Please design the link between two lanes of a bracket feeder. The brackets are U-shaped, 40 mm long and 17 wide, with legs 13.8 apart inside. Those with the open side down must sink astride this link as they leave the upper lane.

Positions are x, y from the bowl's axis; angles run anticlockwise from +x, heights from the bench. Feed is clockwise.

- Upper lane: centred on (23.4, −21.8), ends at 51.5°. Outer edge at radius 231, 370 high; it falls outward at 17°. Open-side-down brackets run with their middles near radius 219.
- Lower lane: centred on (4.5, −2.3), starts at 22°. It is 9.5 wide, outer edge at radius 231, 354.3 high at its start; it falls outward at 10°, and by 30 per turn along the feed.

Both are 304 sheet. Everything shakes together, about ±0.5 mm at 95 Hz. No edge may face the feed. We build 120 a year.

A bracket can only ride astride something narrower than the 13.8 mm between its legs. I make the ramp 9.5 mm wide, as the lower lane is, which leaves 4.3 mm of play. Its middle starts at about radius 218, close to where the brackets' middles run.

It drops nearly 17 mm over a length of 87 mm, a slope of about 11°. The two lanes differ in heading by 29.5°, and a centreline of 190 mm radius turns the file through 27° of that.

The bank has to change from 17° to 10°. A single bank of 14°, taken square to the line between the ramp's ends, lies between them, so the part can stay flat: laser cut from 1.9 mm 304, with no forming. Because it falls as it turns, its bank along the joints comes to about 12° at the upper lane and 17° at the lower. Each joint steps down 1 mm along the feed at its middle, which leaves at least 0.4 mm all along both joints. With a step of 0.6 mm, only 0.2 mm would be left at the outer edge of the upper joint and 0.02 mm at the lower. That is as good as flush, and a small error in welding would leave the lower lane's edge facing the feed. At the inner edge the step grows to as much as 1.6 mm, still less than the sheet's thickness, so the ends overlap in height for the weld. The ends are cut to face the lanes' ends, where they are TIG welded.

CAD program (CadQuery, mm):

```python
"""Outlet ramp. As narrow as the outer ledge (the lower lane) that it leads down to: face-down parts sink astride it as they leave the neck (the upper lane).

Drawn lying flat, not in its place on the bowl: the origin is the middle of the upper end, on the underside; x runs straight to the lower end, y outward.
To place it, lower it by SHEET and then move it by RAMP_PLACE.
"""

import math
import cadquery as cq

SHEET = 1.9
ROOT_GAP = 0.05
WALL_IN = 197.1
WALL_R = WALL_IN + SHEET
OUTLET_START, OUTLET_END = 137, 76
FLARE_OFFSET = 32
FLARE_IN = WALL_R + FLARE_OFFSET
NECK_END, NECK_Z, NECK_BANK = 51.5, 370, 17
RAMP_INSET, RAMP_R, RAMP_BANK, RAMP_STEP = 13, 190, 14, 1  # the banks differ at the joints, which takes up to 0.6 off the step at the outer edge
LEDGE_R, LEDGE_W, LEDGE_Z, LEDGE_BANK, LEDGE_PITCH, LEDGE_ANGLES = 231, 9.5, 354.3, 10, -30, (22, -42.5)
LEDGE_OFFSET, LEDGE_OFFSET_ANGLE = 5, -27


def polar(r, angle, centre=(0, 0)):
    return (centre[0] + r * math.cos(math.radians(angle)), centre[1] + r * math.sin(math.radians(angle)))


def sloping(angle, r, z, slope=0):
    """A place whose x points outward and falls by the slope."""
    return cq.Location((0, 0, 0), (0, 0, 1), angle) * cq.Location((r, 0, z), (0, 1, 0), slope)


class Lane:
    """A strip that is rolled on edge, falls outward by its bank and runs clockwise. r and z place its upper outer edge at the start."""

    def __init__(self, r, z, bank, start, end, pitch=0, centre=(0, 0)):
        self.r, self.z, self.bank = r, z, bank
        self.start, self.end = start, end
        self.pitch, self.centre = pitch, centre

    def top(self, r, angle):
        return self.z + self.pitch * (self.start - angle) / 360 + (self.r - r) * math.tan(math.radians(self.bank))

    def seat(self, r, angle):
        """A place on its face, x outward."""
        rise = math.degrees(math.atan(self.pitch / (2 * math.pi * r)))
        return (cq.Location((*self.centre, 0)) * sloping(angle, r, self.top(r, angle), self.bank)
                * cq.Location((0, 0, 0), (1, 0, 0), -rise))


FLARE_CENTRE = polar(-FLARE_OFFSET, OUTLET_START)
NECK = Lane(FLARE_IN - ROOT_GAP, NECK_Z, NECK_BANK, OUTLET_END, NECK_END, 0, FLARE_CENTRE)
LEDGE = Lane(LEDGE_R, LEDGE_Z, LEDGE_BANK, *LEDGE_ANGLES, LEDGE_PITCH, polar(LEDGE_OFFSET, LEDGE_OFFSET_ANGLE))
RAMP_ENDS = [lane.seat(lane.r - inset, angle) * cq.Location((0, side * gap, side * RAMP_STEP))  # each joint steps down along the feed
             for lane, inset, angle, side, gap in ((NECK, RAMP_INSET, NECK.end, -1, 0.4), (LEDGE, LEDGE_W / 2, LEDGE.start, 1, 0))]
RAMP_START, RAMP_FINISH = (cq.Vector(*place.toTuple()[0]) for place in RAMP_ENDS)
RAMP_CHORD = RAMP_FINISH - RAMP_START
RAMP_NORMAL = RAMP_CHORD.cross(cq.Vector(0, 0, 1).cross(RAMP_CHORD))
RAMP_PLACE = (cq.Plane(origin=RAMP_START, xDir=RAMP_CHORD, normal=RAMP_NORMAL).location
              * cq.Location((0, 0, 0), (1, 0, 0), -RAMP_BANK))


def sector(inner, outer, start, end, centre=(0, 0)):
    """Part of a ring."""
    middle = (start + end) / 2
    return (
        cq.Workplane("XY")
        .moveTo(*polar(inner, start, centre))
        .threePointArc(polar(inner, middle, centre), polar(inner, end, centre))
        .lineTo(*polar(outer, end, centre))
        .threePointArc(polar(outer, middle, centre), polar(outer, start, centre))
        .close()
    )


half = math.degrees(math.asin(RAMP_CHORD.Length / 2 / RAMP_R))
ramp = sector(RAMP_R - LEDGE_W / 2, RAMP_R + LEDGE_W / 2, 91 + half, 89 - half, polar(RAMP_R, half - 90)).extrude(SHEET)

# trim both ends square to the sheet, along the joints
for place, waste in zip(RAMP_ENDS, (20, -20)):
    end = cq.Plane(RAMP_PLACE.inverse * place)
    joint = cq.Plane(origin=end.origin, xDir=(0, 0, 1), normal=(end.yDir.x, end.yDir.y, 0))
    ramp = ramp.cut(cq.Workplane(joint).rect(40, 40).extrude(waste))

result = ramp
```
